This left-hand part sits behind the front post of a 19 inch rack, carries one side of a 50 kg UPS (allow 250 N) and guides an extension that reaches the rear post. Measure back from the post's rear face, inward from its hole column and up from the U line. Six M5 press nuts, 8.7 mm across in 6.44 mm holes, sit on the column at 6.35, 22.23, 38.1, 50.8, 66.68 and 82.55 mm; stay between 0 and 88.9 mm. The UPS, 480 mm deep with side vents, starts 16.55 mm inward and at most 2.9 mm up. The extension's edges are 4.5 mm wide, from 9.35 mm inward, and span 2.55 to 79.25 mm up. Its shoulders stop at 522 mm. A tab at its tip, reaching 15.85 mm inward, must stop at 421 mm against a 250 N pull. Dry indoor air; 50,000 a year.

At 50,000 a year I stamp this in a progressive die, from 2 mm galvanised coil in DX53D, a forming steel as strong as DC01. The underside starts 0.4 mm up, so the shelf's top is at 2.4 mm, under the 2.9 mm limit.

The web stands 7.2 mm inward of the nuts, which leaves 3 mm between each hole and the flange's bend. Hooks along its edges hold the extension with 0.15 mm of play. They are 2 + 4.8 + 2 = 8.8 mm wide and end 16.0 mm inward, 0.55 mm short of the UPS.

The shelf is 395 mm long, so the middle of the UPS lies over it. With 250 N along its free edge, its bend sees 27 MPa. Behind it the same edge of the blank folds up into the bottom hook, whose square front end at 421 mm is the stop. The top hook's front end slopes back to steer the UPS in. Notches 2 mm wide separate the folds, and 36 slots let air through the web.

The part in FreeCAD (millimetres):

```python
"""Front member left. Origin: outer face of the web, front face of the flange, underside of the shelf."""

import FreeCAD as App
import Part
from FreeCAD import Vector

U = 44.45
U_HOLES = (6.35, 22.225, 38.1)
U_GAP = 0.4                       # from the U line up to the rail's underside
HEIGHT = 2 * (U - U_GAP)
FRONT_HOLES = [n * U + z - U_GAP for n in range(2) for z in U_HOLES]
HOLE_OUT = 7.2                    # from the front web out to the hole column
FLANGE_OUT = 14.5
FLANGE_R = 1                      # inside radius of the bend; tight, to keep it clear of the nut holes
CORNER_R = 3
EASE_R = 1                        # the small corners of the blank
NUT_HOLE = 6.44                   # middle of the nut's 6.40 to 6.48
SLOT_L, SLOT_W = 25, 14
SLOT_COLUMNS, SLOT_ROWS = 12, 3
COLUMN_PITCH, ROW_PITCH = 36.9, 20.3
SLOT_Y = 61                       # first column, from the front face
PLAY = 0.15                       # all round the extension's edges
LEAD_IN = 4                       # ramp that steers the UPS past the top hook
FRONT_T = 2
FOLD_R = 1                        # inside radius of shelf and hooks
FOLD = FOLD_R + FRONT_T
FRONT_L = 522
STUB = 6.5                        # the web keeps the flange's height this far
HOOK_TOP = 81
MIDDLE = HOOK_TOP / 2
WEB_H = HOOK_TOP - FOLD
TOP_HOOK_Y, TOP_LIP = 183, 6.5
BOTTOM_HOOK_Y, BOTTOM_LIP = 421, 9   # folded as wide as the top hook
SHELF_Y, SHELF_W = 24, 31
SHELF_END = BOTTOM_HOOK_Y - FRONT_T
SHELF_R = 9                       # the rear corner is rounded like the front one
RELIEF = FOLD + FRONT_T / 2       # depth of the notches
FRONT_NOTCHES = [(SHELF_Y - FRONT_T / 2, -1), (SHELF_END + FRONT_T / 2, -1), (TOP_HOOK_Y - FRONT_T / 2, 1)]   # along, edge
REAR_T = 1.5
HEM_R = REAR_T / 2
HEM_FOLD = HEM_R + REAR_T
REAR_X = FRONT_T + PLAY
HOOK_W = 2 * (REAR_X + HEM_FOLD)

X, Y, Z = Vector(1, 0, 0), Vector(0, 1, 0), Vector(0, 0, 1)


def block(origin, size):
    """Box with its low corner at the origin given."""
    return Part.makeBox(*size, Vector(*origin))


def edges_along(shape, axis, test):
    """Straight edges parallel to the axis whose middle passes the test."""
    return [edge for edge in shape.Edges
            if isinstance(edge.Curve, Part.Line)
            and abs(edge.Curve.Direction.dot(axis)) > 0.999
            and test(edge.CenterOfMass)]


def rounded(box, r, bends):
    """Box with some edges rounded, each given by its direction from the middle, such as (1, -1, 0)."""
    bounds = box.BoundBox
    edges = []
    for edge in box.Edges:
        out = edge.CenterOfMass - bounds.Center
        side = (round(2 * out.x / bounds.XLength),
                round(2 * out.y / bounds.YLength),
                round(2 * out.z / bounds.ZLength))
        if side in bends:
            edges.append(edge)
    return box.makeFillet(r, edges)


def folded(t, r, outside, inside, bends):
    """Sheet between two blocks, folded at the chosen edges."""
    return rounded(outside, r + t, bends).cut(rounded(inside, r, bends))


def lead_in(x, y, z):
    """Cutters for the front end of a lip that turns down about (x, z): the blank's edge slants across the bend."""
    length = LEAD_IN + 1          # runs out past the front end
    inner, outer = [Part.makeHelix(4 * LEAD_IN, length, r).Edges[0] for r in (FOLD_R / 2, 2 * FOLD)]
    slant = Part.makeRuledSurface(inner, outer).extrude(Vector(0, 0, length))
    slant.Placement = App.Placement(Vector(x, y + LEAD_IN, z), App.Rotation(X, 90))
    return [block((x, y, z - TOP_LIP), (TOP_LIP, LEAD_IN, TOP_LIP)), slant]


def lip_corners(member, *heights):
    """The corners of the free edges of the hooks."""
    return edges_along(member, X, lambda middle: any(abs(middle.z - z) < 0.01 for z in heights))


def slot_places(first):
    """Middles of a web's slots, along and up."""
    return [(first + column * COLUMN_PITCH, MIDDLE + (row - (SLOT_ROWS - 1) / 2) * ROW_PITCH)
            for column in range(SLOT_COLUMNS) for row in range(SLOT_ROWS)]


def slot(y, z, length, width, angle=0):
    """Cutter for a round-ended slot through the web, with its middle at (y, z)."""
    r = width / 2
    a = length / 2 - r
    outline = Part.Wire([
        Part.LineSegment(Vector(0, -a, -r), Vector(0, a, -r)).toShape(),
        Part.Arc(Vector(0, a, -r), Vector(0, a + r, 0), Vector(0, a, r)).toShape(),
        Part.LineSegment(Vector(0, a, r), Vector(0, -a, r)).toShape(),
        Part.Arc(Vector(0, -a, r), Vector(0, -a - r, 0), Vector(0, -a, -r)).toShape(),
    ])
    cutter = Part.Face(outline).extrude(Vector(FRONT_T, 0, 0))
    cutter.Placement = App.Placement(Vector(0, y, z), App.Rotation(X, angle))
    return cutter


root = FLANGE_R + FRONT_T

# Flange
flange_y = STUB - EASE_R
flange = folded(
    FRONT_T, FLANGE_R,
    block((-FLANGE_OUT, 0, 0), (FLANGE_OUT + FRONT_T, flange_y, HEIGHT)),
    block((-FLANGE_OUT, FRONT_T, 0), (FLANGE_OUT, flange_y, HEIGHT)),
    [(1, -1, 0)],
)
flange = flange.makeFillet(CORNER_R, edges_along(flange, Y, lambda middle: middle.x < -FLANGE_OUT + 0.01))
nut_holes = [Part.makeCylinder(NUT_HOLE / 2, FRONT_T, Vector(-HOLE_OUT, 0, z), Y) for z in FRONT_HOLES]
flange = flange.cut(nut_holes)

# Web
outline = [(root, 0), (SHELF_Y, 0), (SHELF_Y, FOLD), (FRONT_L, FOLD), (FRONT_L, WEB_H), (STUB, WEB_H),
           (STUB, HEIGHT), (root, HEIGHT), (root, 0)]
web = Part.Face(Part.makePolygon([Vector(0, y, z) for y, z in outline])).extrude(Vector(FRONT_T, 0, 0))
web = web.makeFillet(EASE_R, edges_along(web, X, lambda middle: abs(middle.y - STUB) < 0.01))

# Shelf
shelf_size = (SHELF_W, SHELF_END - SHELF_Y, MIDDLE)
shelf = folded(
    FRONT_T, FOLD_R,
    block((0, SHELF_Y, 0), shelf_size),
    block((FRONT_T, SHELF_Y, FRONT_T), shelf_size),
    [(-1, 0, -1)],
)
shelf = shelf.makeFillet(SHELF_R, edges_along(shelf, Z, lambda middle: middle.x > SHELF_W - 0.01))

# Hooks
hook_gap = HOOK_W - 2 * FRONT_T
bottom_l = FRONT_L - BOTTOM_HOOK_Y
bottom_hook = folded(
    FRONT_T, FOLD_R,
    block((0, BOTTOM_HOOK_Y, 0), (HOOK_W, bottom_l, BOTTOM_LIP)),
    block((FRONT_T, BOTTOM_HOOK_Y, FRONT_T), (hook_gap, bottom_l, BOTTOM_LIP)),
    [(-1, 0, -1), (1, 0, -1)],
)
top_l = FRONT_L - TOP_HOOK_Y
top_z = HOOK_TOP - TOP_LIP
top_hook = folded(
    FRONT_T, FOLD_R,
    block((0, TOP_HOOK_Y, top_z), (HOOK_W, top_l, TOP_LIP)),
    block((FRONT_T, TOP_HOOK_Y, top_z - FRONT_T), (hook_gap, top_l, TOP_LIP)),
    [(-1, 0, 1), (1, 0, 1)],
)
for cutter in lead_in(HOOK_W - FOLD, TOP_HOOK_Y, WEB_H):
    top_hook = top_hook.cut(cutter)

member = flange.multiFuse([web, shelf, bottom_hook, top_hook]).removeSplitter()
member = member.makeFillet(EASE_R, lip_corners(member, BOTTOM_LIP, HOOK_TOP - TOP_LIP))

# Slots and relief notches
slots = [slot(y, z, SLOT_L, SLOT_W) for y, z in slot_places(SLOT_Y)]
notches = [slot(y, MIDDLE + edge * HOOK_TOP / 2, 2 * RELIEF, FRONT_T, 90) for y, edge in FRONT_NOTCHES]

result = member.cut(slots).cut(notches).removeSplitter()
Part.show(result)
```
